On a linear axis, this part joins two rail runner blocks to a carriage plate above a belt cover. Heights count from the beam's face, lengths from the middle between the blocks. The blocks are centred at ±90 mm, 44 mm wide, with tops at 28.5 mm and M5 threads on 36 mm along by 32 mm across. The plate lies at 75 mm and takes M8 screws at ±24 and ±72 mm and 6 mm dowels at ±48 mm. A belt bracket bears on a side face 11 mm from the rail's middle, with three M5 screws 14 mm apart at 67.4 mm. Shock absorbers, 20 mm in diameter and centred at a height of 58 mm, must meet the part at ±84 mm with up to 3 kN. A block may be pulled upward with 6.6 kN. Sixty are needed yearly.

The part is a T-shaped bar of 6061, milled in two set-ups. A 44 mm foot, 260 mm long, covers both blocks' screws, and a 22 mm web rises from it to the plate and gives the belt bracket its face.

The foot is 7 mm thick. Under 6.6 kN, each side of it bends over the 5 mm between web and screw line, at about 40 MPa over an assumed 50 mm strip. A 3 mm lip hangs over the blocks' outer sides and lines them up before their screws are tight.

The web is full height only over the middle 168 mm, which puts its end faces at ±84 mm for the absorbers. Beyond that it drops to 45 mm, so an absorber's body passes 3 mm above it and no travel is lost.

The top has four M8 threads, 20 mm deep, and two tight dowel holes. The bracket's screws pass through the web from the open side, where a key can reach them.

The model, in build123d:

```python
"""Riser 20. Stands on two runner blocks, with its lip against their sides, and lifts the carriage plate over the cover;
the belt tongue is screwed to it from the open side."""

from collections import namedtuple
from dataclasses import dataclass
from build123d import *

DOWN = (0, 0, -1)
PLUS_X = (1, 0, 0)
MINUS_Y = (0, -1, 0)
STANDING = (Align.CENTER, Align.CENTER, Align.MIN)
PITCH = {3: 0.5, 4: 0.7, 5: 0.8, 6: 1, 8: 1.25, 14: 1.5, 20: 1.5}  # M14 and M20 are the shock absorbers' fine threads
TAP_DRILL = {3: 2.5, 4: 3.3, 5: 4.2, 6: 5, 8: 6.8, 14: 12.5, 20: 18.5}
CLEAR = {3: 3.4, 4: 4.5, 5: 5.5, 6: 6.6, 8: 9}
CONE_HEAD = {4: 9, 6: 13.4}
SINK = {6: 11, 8: 15}
DOWEL_D = 6
DOWEL_IN = 12
DOWEL_FIT = 0.02
STRIP_H = 70
SEAT_DEEP = 1.5
RISER_TOP, RISER_LIP, RISER_STEP, RISER_ROWS, RISER_DOWELS = STRIP_H + 5, 3, 45, (-72, -24, 24, 72), 96
TONGUE_AT = 61.6
LUG_SCREWS = (-14, 0, 14)
LUG_SCREW_Z = TONGUE_AT + 5.8
GUARD_H = 60
SWITCH_W = 8
SWITCH_H = GUARD_H - SWITCH_W / 2
Absorber = namedtuple("Absorber", "names d length stroke joules rod cap nut piston bush")  # names: of body, rod and lock nut
LARGE_ABSORBER = Absorber(("Shock absorber", "Absorber rod", "Absorber nut"), 20, 90, 20, 60, 6, (16, 8), (24, 6), (10, 6), 16)
SMALL_ABSORBER = Absorber(("Z shock absorber", "Z absorber rod", "Z absorber nut"), 14, 68, 12, 20, 5, (12, 8), (17, 5), (8, 6), 16)
NOTCH_H, NOTCH_R = 22, 5.5  # in each end of a Z riser's web, under the carriage plate's screws
Rail = namedtuple("Rail", "w h waist screw hole head sink")
Block = namedtuple("Block", "top gap w length steel along across deep nipple")
Riser = namedtuple("Riser", "length foot web strike")  # strike: between the faces that meet the buffers
Post = namedtuple("Post", "t w h y screw screw_l rows columns sink seat")  # columns and seat (y, z of the absorber) count outward from its middle
Guide = namedtuple("Guide", "size y spread rail block riser plate post absorber half leads")
WIDE = Guide(20, 70, 180, Rail(20, 17.5, 14.6, 5, 6, 9.5, 8.5), Block(30, 4.6, 44, 77.5, 50.5, 36, 32, 6, 12),
             Riser(260, 7, 22, 168), (300, 200, 15), Post(32, 44, 72, 70, 6, 80, (-8, 8), (-15, 15), 6.5, (0, 58)), LARGE_ABSORBER, 43, (46, 42.5, 39))
NARROW = Guide(15, 47, 116, Rail(15, 15, 11, 4, 4.5, 7.5, 5.3), Block(28, 4.3, 34, 61.4, 39.4, 26, 26, 5, 5.3),
               Riser(180, 8, 16, 80), (210, 120, 12), Post(20, 28, 57, 43, 5, 60, (-5, 5), (-9,), 0, (3, 46)), SMALL_ABSORBER, 28, (SWITCH_H, 49.5, 46))


def grid(xs, ys, z):
    return [(x, y, z) for y in ys for x in xs]


def pair(apart, middle=0):
    return middle - apart / 2, middle + apart / 2


@dataclass(frozen=True)
class Holes:
    """Like holes that enter at the given points. A blind thread is drilled three pitches deeper, a blind reamed hole 2."""
    d: float
    points: list
    depth: float
    way: tuple = DOWN
    tapped: bool = False
    blind: bool = False
    reamed: bool = False
    sink: tuple = None  # counterbore: diameter, depth
    cone: float = 0  # countersink
    slot: float = 0  # a slot's overall length, along x

    @property
    def drill(self):
        return TAP_DRILL[self.d] if self.tapped else round(self.d - 0.2, 1) if self.reamed else self.d

    @property
    def drill_depth(self):
        return self.depth + (0 if not self.blind else 3 * PITCH[self.d] if self.tapped else 2)


def tapped(d, points, depth, way=DOWN, blind=False):
    return Holes(d, points, depth, way, tapped=True, blind=blind)


def clear(d, points, depth, way=DOWN, sink=0, cone=False):
    return Holes(CLEAR[d], points, depth, way, sink=(SINK[d], sink) if sink else None, cone=CONE_HEAD[d] if cone else 0)


def dowelled(points, depth=0, way=DOWN, tight=False):
    """Reamed for a dowel: through the given depth, or else blind."""
    return Holes(round(DOWEL_D + (-DOWEL_FIT if tight else DOWEL_FIT), 2), points, depth or DOWEL_IN + 1, way, blind=not depth, reamed=True)


def facing(point, way):
    return Plane(origin=point, z_dir=way).location


def cut_holes(*sets):
    """Cuts sets of holes in the part that is being built."""
    for holes in sets:
        if holes.slot:
            with BuildSketch(*[Plane(point, x_dir=PLUS_X, z_dir=holes.way) for point in holes.points]) as slots:
                SlotOverall(holes.slot, holes.d)
            extrude(slots.sketch, amount=holes.depth, dir=holes.way, mode=Mode.SUBTRACT)
            continue
        r = holes.d / 2
        outline = [(0, 0), (r, 0)]
        if holes.sink:
            outline = [(0, 0), (holes.sink[0] / 2, 0), (holes.sink[0] / 2, holes.sink[1]), (r, holes.sink[1])]
        if holes.cone:
            outline = [(0, 0), (holes.cone / 2, 0), (r, holes.cone / 2 - r)]
        outline.append((r, holes.depth))
        if holes.blind:
            core = holes.drill / 2
            outline += [(core, holes.depth), (core, holes.drill_depth), (0, holes.drill_depth)]
        else:
            outline.append((0, holes.depth))
        cutter = turned(outline)
        with Locations(*[facing(point, holes.way) for point in holes.points]):
            add(cutter, mode=Mode.SUBTRACT)


def turned(outline):
    """The solid that an outline of (radius, z) sweeps about z."""
    with BuildPart() as solid:
        with BuildSketch(Plane.XZ):
            with BuildLine():
                Polyline(*outline, close=True)
            make_face()
        revolve(axis=Axis.Z)
    return solid.part


def oblong(xs, ys):
    return [(xs[0], ys[0]), (xs[1], ys[0]), (xs[1], ys[1]), (xs[0], ys[1])]


def riser_holes(guide):
    block, riser = guide.block, guide.riser
    along = pair(block.along, -guide.spread / 2) + pair(block.along, guide.spread / 2)
    return [clear(guide.rail.screw, grid(along, pair(block.across), block.top - SEAT_DEEP + riser.foot), riser.foot),
            tapped(8, grid(RISER_ROWS, [0], RISER_TOP), 20, blind=True),
            clear(5, grid(LUG_SCREWS, [riser.web / 2], LUG_SCREW_Z), riser.web, MINUS_Y),
            dowelled(grid(pair(RISER_DOWELS), [0], RISER_TOP), tight=True)]


def riser_notches(guide):
    """Open toward the riser's ends; the shock absorbers' caps meet their floors."""
    length, _, _, strike = guide.riser
    deep = (length - strike) / 2 + 2 * NOTCH_R
    with BuildSketch(Plane.XZ) as notches:
        with Locations(*[(x, guide.post.seat[1]) for x in pair(strike + deep)]):
            RectangleRounded(deep, NOTCH_H, NOTCH_R)
    return notches.sketch


guide = WIDE

length, foot, web, strike = guide.riser
low, side = guide.block.top - SEAT_DEEP, guide.block.w / 2
notches = riser_notches(guide) if guide is NARROW else None
with BuildPart() as riser:
    with BuildSketch(Plane.YZ):
        Polygon(*oblong((-side, side), (low, low + foot)), align=None)
        Polygon(*oblong((side, side + RISER_LIP), (low - RISER_LIP, low + foot)), align=None)
    extrude(amount=length / 2, both=True)
    with Locations((0, 0, low)):
        Box(length, web, RISER_STEP - low, align=STANDING)
        Box(length if notches else strike, web, RISER_TOP - low, align=STANDING)
    if notches:
        extrude(notches, amount=web, both=True, mode=Mode.SUBTRACT)
    cut_holes(*riser_holes(guide))

result = riser.part
```
